We need 600 a year of the wall that closes the left and right sides of a drone's body and carries an antenna socket.

It stands between a 3 mm bottom plate and a 1.5 mm top plate, 37 mm apart. Both have round-ended slots, 10.6 x 1.7 mm, centred 18.5 mm either side of the wall's middle. The wall drops into the lower slots from above, and the lid then goes over it.

Hinge blocks at the corners leave 106.8 mm of length. Hand knobs of 8 mm diameter sweep past both ends, so keep the space more than 50 mm from the middle free between 15 and 26 mm above the bottom plate.

The antenna socket has a 1/4-36 thread (6.35 mm) and sits on the middle line, 28 mm up. Its nut is tightened by spanner, and people will knock the antenna.

The slots carry the wall, so it needs no screws: two tabs below and two above, each 9 mm wide. They are 3 mm deep at the bottom and 1.5 at the top, so they end flush with the plates. I take 1.5 mm phenolic laminate, which leaves 0.2 mm of play in a 1.7 mm slot, and rout the whole outline in one go.

A round cutter can't leave a sharp inner corner, and a rounded one would hold the wall off the plates. So each tab has a 2 mm round relief at either side of its root, and the shoulders meet both plates. The hinge blocks, screwed to the plates, set the 37 mm spacing; the wall only fills it.

The wall is 106.6 mm long, which just passes between the hinge blocks. Each end has a notch 4 mm deep, from 13 to 27 mm up, for the knobs. The socket's hole is 6.5 mm, close round its thread.

CAD program (build123d, mm):

```python
"""Side wall."""

import math
from build123d import *

BODY_Z = 310  # underside of the bottom plate
BOTTOM_T, BAY, TOP_T, WALL_T = 3, 37, 1.5, 1.5
FLOOR_Z = BODY_Z + BOTTOM_T
WALL_L = 106.6
TAB_AT = 18.5
TAB_W = 9
PIVOT_Z = 327
LATCH_Z = 7.5
ELBOW_Z = 341


def outline(*corners):
    """A polygon; a corner's third number is its radius."""
    points, ends, edges = [Vector(c[0], c[1]) for c in corners], [], []
    for corner, before, p, after in zip(corners, points[-1:] + points, points, points[1:] + points[:1]):
        back, on, r = (before - p).normalized(), (after - p).normalized(), corner[2] if len(corner) > 2 else 0
        half = math.radians(back.get_angle(on)) / 2
        ends.append((p + back * (r / math.tan(half)), p + on * (r / math.tan(half))))
        if r:
            edges.append(Edge.make_three_point_arc(ends[-1][0], p + (back + on).normalized() * (r / math.sin(half) - r), ends[-1][1]))
    edges += [Edge.make_line(a[1], b[0]) for a, b in zip(ends, ends[1:] + ends[:1])]
    face = Face(Wire(edges))
    return face if face.normal_at().Z > 0 else -face


def wall_blank():
    """A wall with its four tabs, seen from outside and notched for the latch knobs."""
    half, notch = WALL_L / 2, PIVOT_Z + LATCH_Z - FLOOR_Z - 1.5
    tabs = [(x + side * TAB_W / 2, step) for x in (-TAB_AT, TAB_AT) for side, step in ((-1, 0), (-1, 1), (1, 1), (1, 0))]
    with BuildSketch() as sketch:
        add(outline((-half, 0), *[(x, -step * BOTTOM_T) for x, step in tabs], (half, 0), (half, BAY), *[(-x, BAY + step * TOP_T) for x, step in tabs], (-half, BAY)))
        with Locations(*[(x + side * (TAB_W / 2 + 0.6), y) for x in (-TAB_AT, TAB_AT) for side in (-1, 1) for y in (0.55, BAY - 0.55)]):
            Circle(1, mode=Mode.SUBTRACT)  # corner reliefs
        with Locations((-half, notch), (half, notch)):
            RectangleRounded(8, 14, 1, mode=Mode.SUBTRACT)
    return sketch.sketch


with BuildPart() as wall:
    with BuildSketch():
        add(wall_blank())
        with Locations((0, ELBOW_Z - FLOOR_Z)):
            Circle(3.25, mode=Mode.SUBTRACT)  # SMA bulkhead, 1/4-36
    extrude(amount=WALL_T)

result = wall.part
```
